Needed: a retainer that keeps a sprung lamp socket in its housing and guides a T8 tube into it. Take the lamp's axis at its cap face as origin, z into the lamp.

The housing's top is at z −11, a D of 16.5 mm radius with its flat at x 29, where a bracket stands; it has 2.3 mm screw pilots at (22, ±10). The socket's 25.5 mm nose must slide through, and its 28 mm shoulder must not. The spring holds it there with about 7 N when the lamp is out.

The lamp comes in sideways, from −76.4° to the x axis, with its two pins in line: 2.4 mm thick, 7.4 mm long. So stay below z 0. While one end is fitted, the 25.5 mm cap is pressed up to 5 mm down, often off centre. The piece is seen, and stands in direct UV-C. 320 a year.

Right beside the glass, a plastic ring would age in the UV-C, so this is 6061 aluminium, milled in two set-ups and polished.

It follows the housing's D outline and is 10 mm thick, which puts its top 1 mm below the cap face, clear of the lamp as it slides across. The 26.2 mm bore gives nose and cap 0.35 mm all round, and overlaps the 28 mm shoulder by 0.9 mm. A 1.5 mm chamfer at the mouth catches a cap that is pressed down off centre.

The pins enter by a slot 4 mm wide at −76.4°, open to one side only. It is 7.5 mm deep, so it reaches 1.1 mm below the pin tips, and 2.5 mm of ring stays whole beneath it. Two screws go through 3.2 mm holes with 6 mm counterbores; 4 mm of metal remains under the heads, which lie below the surface.

CAD program (CadQuery, mm):

```python
"""Collar. Its underside, which lies on the housing, is z = 0 here; that is z = -11 from the lamp's cap face."""

from math import asin, atan, atan2, cos, degrees, radians, sin, tan
import cadquery as cq

LAMP_CIRCLE = 154
LAMP_TWIST = 128
LAMP_L = 1199.4
LEAN = asin(2 * LAMP_CIRCLE * sin(radians(LAMP_TWIST / 2)) / LAMP_L)
HOLDER_TURN = 40  # of its long side, from the radius
HOLDER_R = 16.5
HOLDER_BACK = 29
COLLAR_T, COLLAR_BORE, COLLAR_SLOT, COLLAR_SLOT_DEPTH, COLLAR_CORNER = 10, 26.2, 4, 7.5, 2
COLLAR_SCREWS = [(22, -10), (22, 10)]
COLLAR_HOLE, COLLAR_COUNTERBORE, COLLAR_SEAT = 3.2, 6, 4
COLLAR_LEAD_IN = 1.5  # takes a lamp's cap that is offered off centre
CHORD_TURN = radians(HOLDER_TURN - (90 - LAMP_TWIST / 2))
BRACKET_TILT, BRACKET_SKEW = atan(tan(LEAN) * cos(CHORD_TURN)), asin(sin(LEAN) * sin(CHORD_TURN))


def polar(r, bearing, z=0):
    return cq.Vector(r * sin(radians(bearing)), -r * cos(radians(bearing)), z)


SEAT = (
    cq.Location((0, 0, 0), (0, 0, 1), 90 - HOLDER_TURN)
    * cq.Location((0, 0, 0), (0, 1, 0), degrees(BRACKET_TILT))
    * cq.Location((0, 0, 0), (1, 0, 0), -degrees(BRACKET_SKEW))
)
LAMP_WAY = (SEAT.inverse * cq.Location(polar(1, LAMP_TWIST / 2))).toTuple()[0]
SLOT_TURN = degrees(atan2(LAMP_WAY[1], LAMP_WAY[0]))

collar = (
    cq.Workplane("XY")
    .moveTo(0, -HOLDER_R)
    .lineTo(HOLDER_BACK, -HOLDER_R)
    .lineTo(HOLDER_BACK, HOLDER_R)
    .lineTo(0, HOLDER_R)
    .threePointArc((-HOLDER_R, 0), (0, -HOLDER_R))
    .close()
    .extrude(COLLAR_T)
    .edges("|Z and >X")
    .fillet(COLLAR_CORNER)
    .faces(">Z")
    .workplane(origin=(0, 0, 0))
    .hole(COLLAR_BORE)
)

# the bore's rim lies between the corners and the outer arc in radius
collar = collar.faces(">Z").edges(cq.selectors.RadiusNthSelector(1)).chamfer(COLLAR_LEAD_IN)

# the lamp's pins come in here
slot = (
    cq.Workplane("XY", origin=(0, 0, COLLAR_T))
    .transformed(rotate=(0, 0, SLOT_TURN))
    .center(HOLDER_R, 0)
    .rect(2 * HOLDER_R, COLLAR_SLOT)
    .extrude(-COLLAR_SLOT_DEPTH)
)

result = (
    collar.cut(slot)
    .faces(">Z")
    .workplane(origin=(0, 0, 0))
    .pushPoints(COLLAR_SCREWS)
    .cboreHole(COLLAR_HOLE, COLLAR_COUNTERBORE, COLLAR_T - COLLAR_SEAT)
)
```
